- Top of a robot's welded tub; carries everything above it. 200 a year, outdoors.
- Datum: robot's centre, deck's upper face; x across, y along.
- Side plates below: outer faces x ±172. End walls: y ±345.
- Covers' inner faces at this height: x ±203.8, y ±378.2, corners at 45° where |x| + |y| = 514.
- Battery, 242 × 166 with one corner cut by 40, drops through the centre one way round, 5 mm free a side.
- Gear motors at y ±192, 88 wide, lift out between x ±93.
- Cables descend at (±145, ±216).
- Screws: M5 (±124, ±98), (±55, ±284), (−18, 97), (18, −97); M4 (±148, ±172), (±148, ±258), (−120, −280), (−120, −320); M6 (181, ±179), (181, ±245).
- 5 mm dowels: (±100, ±98).
- Four handles, at y ±212: each lifts 270 N, 44 mm outside the side plates, on two blocks 16 wide and 100 apart.

All screws are driven from above, most of them into a closed tub, so the deck itself must hold the threads. The M6 ones come out under the overhang, outside the side plates, so threadlocker must seal them against spray. I take 6 mm 6061-T6: an M6 gets six turns, and a dowel sits 6 mm deep. The blank is laser-cut, then tapped and reamed.

The outline follows the covers 0.6 mm inside their skins, so foam on its edge can seal them. The middle opening is 252 × 176 with the battery's cut corner repeated, which bars the wrong way round. Two bays, 212 × 136, let the gear motors out and save weight. A 34 mm land stays between bay and battery opening for the screws and dowels there. Four slots, 22 × 64, pass the cables.

The handles bend the overhang: 270 × 44 = 11,900 N mm on 2 × 16 × 6² / 6 = 192 mm³ under the blocks is 62 MPa at most, as the plate beside them helps. Welding softens the 6061-T6 there to a yield of about 110 MPa, which is still enough. Lifting by only two handles would double the stress to 124 MPa and could bend the deck, so all four must be used.

CAD program (CadQuery, mm):

```python
"""Deck. Heights count from the ground, so its upper face, the datum, is at z = 390."""

import math
import cadquery as cq

THIN = 2
DOWEL = 5
DECK_Z = 390
DECK_T = 6
WALL_TOP = DECK_Z - DECK_T
BULKHEAD_Y = 88
BATTERY_X = 126
BATTERY_GAP = 5
BATTERY_KEY = 40
BAY_X, BAY_Y = 106, (122, 258)
IMU_AT, IMU_HOLES = (-120, -300), [(0, -20), (0, 20)]
COVER_X = 208
COVER_Y = 383
COVER_CORNER = 70
COVER_Z = 388
COVER_TOP = 480
SIDE_RUN = 75
COVER_H = COVER_TOP - COVER_Z
HANDLE_Y = 212
STRAP_SCREWS = [(181, -33), (181, 33)]
DECK_GAP = 0.6
RISER_SCREWS = [(-124, 98), (124, 98), (-55, 284), (55, 284)]
RISER_DOWELS = [(-100, 98), (100, 98)]
DECK_LEAD = (145, 216)
TRAY_EARS_Y = (172, 258)
MOUNT_X = 148
TRAY_MOUNTS = [(way * MOUNT_X, y) for way in (-1, 1) for y in TRAY_EARS_Y]
BAR_SCREW = (-18, 97)


def mirrored(half):
    """The corners of one side, followed by their mirror images."""
    return half + [(-x, y) for x, y in reversed(half)]


def moved(spots, by):
    return [(u + by[0], v + by[1]) for u, v in spots]


def side_x(z, depth=0):
    """Half the covers' width at a height, at a depth under their skin."""
    return COVER_X - (z - COVER_Z) * SIDE_RUN / COVER_H - depth * math.hypot(SIDE_RUN, COVER_H) / COVER_H


def end_y(z, depth=0):
    return COVER_Y - (z - COVER_Z) - depth * math.sqrt(2)


def cover_corners(z, depth=0):
    """The two corners of a cover's section on its +x side."""
    diagonal = COVER_X + COVER_Y - COVER_CORNER - (z - COVER_Z) * math.sqrt(2) - 2 * depth
    return [(side_x(z, depth), diagonal - side_x(z, depth)), (diagonal - end_y(z, depth), end_y(z, depth))]


def deck_plan():
    half = cover_corners(DECK_Z, THIN + DECK_GAP)
    return mirrored([(x, -y) for x, y in reversed(half)] + half)


def battery_plan(grown):
    """The pack's outline; its cut corner lets it through the deck one way round only."""
    x, y = BATTERY_X - BATTERY_GAP + grown, BULKHEAD_Y - BATTERY_GAP + grown
    key = BATTERY_KEY + grown * (2 - math.sqrt(2))
    return [(key - x, -y), (x, -y), (x, y), (-x, y), (-x, key - y)]


base = cq.Workplane("XY", origin=(0, 0, WALL_TOP))

battery = base.polyline(battery_plan(BATTERY_GAP)).close().extrude(DECK_T).edges("|Z").fillet(4)
bays = (
    base.rarray(1, BAY_Y[0] + BAY_Y[1], 1, 2)
    .rect(2 * BAY_X, BAY_Y[1] - BAY_Y[0])
    .extrude(DECK_T)
    .edges("|Z")
    .fillet(6)
)

deck = base.polyline(deck_plan()).close().extrude(DECK_T).cut(battery).cut(bays)

ways = (-1, 1)
result = (
    deck.faces(">Z")
    .workplane(origin=(0, 0, DECK_Z))
    .pushPoints([(way * x, way * y) for way in ways for x, y in [*RISER_SCREWS, BAR_SCREW]])
    .hole(5)
    .pushPoints([(x, way * y) for way in ways for x, y in RISER_DOWELS])
    .hole(DOWEL)
    .pushPoints([(x, way * y) for way in ways for x, y in TRAY_MOUNTS] + moved(IMU_HOLES, IMU_AT))
    .hole(4)
    .pushPoints([spot for way in ways for spot in moved(STRAP_SCREWS, (0, way * HANDLE_Y))])
    .hole(6)
    .rarray(2 * DECK_LEAD[0], 2 * DECK_LEAD[1], 2, 2)
    .slot2D(64, 22, 90)
    .cutBlind(-DECK_T)
)
```
